A surge protector's brass block must be fixed to an earth bar, and 10 kA of lightning current goes the same way. Datum: middle of the connector axis, y along it, z up.

The block's side is the plane x = -18.1, reaching y = ±12.3 and z = ±12.8. It has four M2.5 tapped holes at y = ±9.1, z = ±9.1. The screws are 6 mm long with 5 mm heads, and need 1.5 diameters of thread.

The bar is flat, 30 mm wide, with 5.5 mm holes along its middle for an M5 bolt. The bolt's washer is 10 mm across. The bar may pass under the block, so leave a gap there, and room for cable plugs of 21 mm. The unit may not reach beyond x = -37.3.

A fitter may press down with 150 N on a connector's end, at y = ±40.3. Indoors, unheated. 3,000 a year.

Stock aluminium angle gives this shape without bending or a tool. It is 6061-T6, 3 mm thick, sawn 25 mm wide, trimmed and drilled. The finish is a conversion coat that conducts; anodising would insulate the earth path.

The upright is 29.5 mm high and covers the block's side. It puts the foot's underside at z = -15.8, which leaves 3 mm between block and bar and 5.3 mm under the plugs. The foot is 19.2 mm long and ends at x = -37.3. The bolt stands 11.5 mm out from the block, so its washer clears the upright by 3.5 mm.

The screw heads are sunk by 0.75 mm, because 6 mm screws through 3 mm would leave only 3 mm of thread. Now it is 3.75 mm, or 1.5 diameters.

Under 150 N the unit tips about the foot's edge and pulls the bolt with 150 × 27.8 / 12.5 = 334 N. The foot then bends with 76 MPa, against a yield of 276.

The part in FreeCAD (millimetres):

```python
"""Bracket. The origin lies on the heel; the foot points to +x."""

import FreeCAD as App
import Part
from FreeCAD import Vector

HALF_H = 12.8
SCREW_CLEAR = 2.9
SCREW_SPACING = 18.2
COUNTERBORE_D = 5.4
BRACKET_H, BRACKET_FOOT, BRACKET_W, BRACKET_T = 29.5, 19.2, 25, 3
BRACKET_DROP = HALF_H + BRACKET_T  # from the axis to the foot's underside
BRACKET_EDGE, BRACKET_ROOT = 0.25, 0.5
SPOT_DEPTH = 0.75  # the screw heads are sunk, for 1.5 d of thread
BOLT_CLEAR = 5.3
BOLT_OUT = 11.5

profile = Part.makePolygon([
    Vector(x, -BRACKET_W / 2, z)
    for x, z in [
        (0, 0),
        (BRACKET_FOOT, 0),
        (BRACKET_FOOT, BRACKET_T),
        (BRACKET_T, BRACKET_T),
        (BRACKET_T, BRACKET_H),
        (0, BRACKET_H),
        (0, 0),
    ]
])
bracket = Part.Face(profile).extrude(Vector(0, BRACKET_W, 0))

root = Vector(BRACKET_T, 0, BRACKET_T)
bracket = bracket.makeFillet(
    BRACKET_ROOT,
    [e for e in bracket.Edges if e.CenterOfMass.distanceToPoint(root) < 1e-6],
)
bracket = bracket.makeChamfer(
    BRACKET_EDGE,
    [e for e in bracket.Edges if abs(abs(e.CenterOfMass.y) - BRACKET_W / 2) < 1e-6],
)

into_wall = Vector(-1, 0, 0)
for y in (-SCREW_SPACING / 2, SCREW_SPACING / 2):
    for z in (BRACKET_DROP - SCREW_SPACING / 2, BRACKET_DROP + SCREW_SPACING / 2):
        pos = Vector(BRACKET_T, y, z)
        bracket = bracket.cut(Part.makeCylinder(COUNTERBORE_D / 2, SPOT_DEPTH, pos, into_wall))
        bracket = bracket.cut(Part.makeCylinder(SCREW_CLEAR / 2, BRACKET_T, pos, into_wall))

bracket = bracket.cut(Part.makeCylinder(BOLT_CLEAR / 2, BRACKET_T, Vector(BOLT_OUT, 0, 0)))

result = bracket
Part.show(result)
```
